The dust fan of a sweeping robot blows sideways into a plastic exhaust duct. The duct belongs to the removable body shell, so it slides down past the fan each time the shell is lowered. Close the joint between them.

The two faces are flat, upright and parallel, 6 mm apart. Each has the same opening, 70 × 62 mm with 5 mm corner radii, and a flat rim 10 mm wide round it. Air pressure is low, but the air carries fine dust and moisture, and electronics sit nearby. The fan vibrates at 2,800 rpm. We need 200 a year, and the seal has to stay on the fan when the shell comes off.

The joint must seal, soak up vibration and let go again, with no fastener to reach. A soft frame glued to the fan does that. I cut it from closed-cell foam sheet, which does not soak up damp.

The sheet is 8 mm thick. In the 6 mm gap it is squeezed by a quarter, enough to follow small errors in the plastic duct while still letting the duct slide past.

Its window matches the 70 × 62 mm opening, so nothing stands in the air stream. The frame is 9 mm wide, which uses nearly all of the 10 mm rim and keeps 1 mm back from the edge. The outside is therefore 88 × 80 mm. The outer corners follow the inner ones at a 14 mm radius, so the width is the same all round.

CAD program (build123d, mm):

```python
"""Fan seal."""

import math
from build123d import *

def oblong(u0, u1, v0, v1, radius=0):
    return [(u0, v0, radius), (u1, v0, radius), (u1, v1, radius), (u0, v1, radius)]


FAN_OUTLET = oblong(53, 123, 19, 81, 5)
FAN_SEAL = 8
DUCT_SEAL_WIDTH = 9
ADD = Mode.ADD
CUT = Mode.SUBTRACT


def across(axis, at=0):
    """The sketch plane square to an axis: (y, z) across X, (x, z) across Y, (x, y) across Z."""
    return {"X": Plane.YZ.offset(at), "Y": Plane.XZ.offset(-at), "Z": Plane.XY.offset(at)}[axis]


def way(axis):
    return Vector(*(float(axis == name) for name in "XYZ"))


def outline(corners, plane=Plane.XY):
    """A face from corners (u, v), or (u, v, radius) where a corner is rounded."""
    points, marks = [Vector(*c[:2]) for c in corners], []
    for k, p in enumerate(points):
        radius = corners[k][2] if len(corners[k]) > 2 else 0
        back, on = (points[k - 1] - p).normalized(), (points[(k + 1) % len(points)] - p).normalized()
        if radius:
            half = math.radians(back.get_angle(on)) / 2
            reach = radius / math.tan(half)
            marks.append((p + back * reach, p + (back + on).normalized() * radius * (1 / math.sin(half) - 1), p + on * reach))
        else:
            marks.append((p,))
    edges = []
    for here, after in zip(marks, marks[1:] + marks[:1]):
        if len(here) == 3:
            edges.append(Edge.make_three_point_arc(*here))
        if (after[0] - here[-1]).length > 1e-6:
            edges.append(Edge.make_line(here[-1], after[0]))
    return plane * Face(Wire(edges))


def shifted(line, by, closed=True):
    """A polyline moved to its left by a distance."""
    points, out = [Vector(*c[:2]) for c in line], []
    for k, p in enumerate(points):
        runs = [(p - points[k - 1]).normalized()] * (closed or k > 0) + [(points[(k + 1) % len(points)] - p).normalized()] * (closed or k < len(points) - 1)
        a, b = (Vector(-run.Y, run.X) for run in (runs[0], runs[-1]))
        q = p + (a + b) * (by / (1 + a.dot(b)))
        out.append((q.X, q.Y))
    return out


def inset(corners, by):
    """A convex, anticlockwise outline made smaller all round."""
    return [(*p, max(c[2] - by, 0)) if len(c) > 2 else p for p, c in zip(shifted(corners, by), corners)]


def prism(axis, corners, start, end, mode=ADD):
    extrude(outline(corners, across(axis, start)), end - start, way(axis), mode=mode)


opening = FAN_OUTLET
thick = FAN_SEAL
width = DUCT_SEAL_WIDTH

with BuildPart() as seal:
    prism("Z", inset(opening, -width), 0, thick)
    prism("Z", opening, 0, thick, CUT)

result = seal.part
```
